Needed: a carrier that hangs a motor with its pump on the two handle legs of a trolley, 1,000 a year.

The datum is the midpoint between two M8 bolts, one through each leg.

- Legs: vertical 26.9 mm tubes, 310 mm apart. The carrier lies against their front.
- Motor foot: four M8 bolts, 80 mm apart across and 90 mm in height, centred 34 mm below the datum.
- Motor, pump and hose ends weigh at most 15 kg, with the centre of gravity 90 mm in front of the foot's face. The shaft is vertical and its torque is 3.8 N·m.
- A drum behind the legs has hoops that reach past their front, so the carrier must stay within 80 mm above and 160 mm below the datum.
- The trolley rolls over door strips, and oil drips on it.

A flat plate does this: 3 mm S235, laser cut and powder coated, 396 × 142 mm with 12 mm corners. It reaches 40 mm above the datum and 102 mm below, between the hoops.

The motor's weight pulls the top forwards with 15 × 9.81 × 0.09 = 13.2 N·m. The leg bolts therefore sit near the top edge, and the bottom edge leans on the legs. Over 102 mm that is 130 N, or 65 N a bolt.

Between the legs the plate bends. The upper foot bolts pull with 13.2 N·m / 90 mm = 147 N, which makes 8.5 N·m at the foot. If only the upper half of the plate carries this, less a bolt hole, the stress is about 90 MPa, which leaves a factor of 2.5 for jolts.

All bolt holes are 9 mm, so M8 bolts go in despite the welded legs' errors. There is a second pair of leg holes 62 mm lower, and two keyholes at one end.

The part in CadQuery (millimetres):

```python
"""Motor plate, seen from the front: y is up, and the back at z = 0 lies on the legs.

The origin is the plate's middle, 31 mm below the datum between the leg bolts.
"""

import cadquery as cq

CLEAR_M8 = 9
SHEET = 3
LEG_X = 155
MOUNT_W = 396
MOUNT_H = 142
MOUNT_Z = 527
MOUNT_PITCH, MOUNT_KEYHOLES = 62, ((-178, 49), (-178, -13))
FOOT_HOLES = (80, 90)
FOOT_Z = 85
MOTOR_Z = 439


def keyhole(body, points, big, small, length):
    top = body.faces(">Z").workplane(origin=(0, 0, 0))
    return (
        top.pushPoints(points)
        .hole(big)
        .faces(">Z")
        .workplane(origin=(0, 0, 0))
        .pushPoints([(x, y - length / 2) for x, y in points])
        .slot2D(length + small, small, 90)
        .cutThruAll()
    )


plate = (
    cq.Workplane("XY")
    .box(MOUNT_W, MOUNT_H, SHEET, centered=(True, True, False))
    .edges("|Z")
    .fillet(12)
    .faces(">Z")
    .workplane(origin=(0, 0, 0))
    .rarray(2 * LEG_X, MOUNT_PITCH, 2, 2)
    .hole(CLEAR_M8)
    .faces(">Z")
    .workplane(origin=(0, MOTOR_Z + FOOT_Z - MOUNT_Z, 0))
    .rarray(*FOOT_HOLES, 2, 2)
    .hole(CLEAR_M8)
)

result = keyhole(plate, MOUNT_KEYHOLES, 16, 9, 18)
```
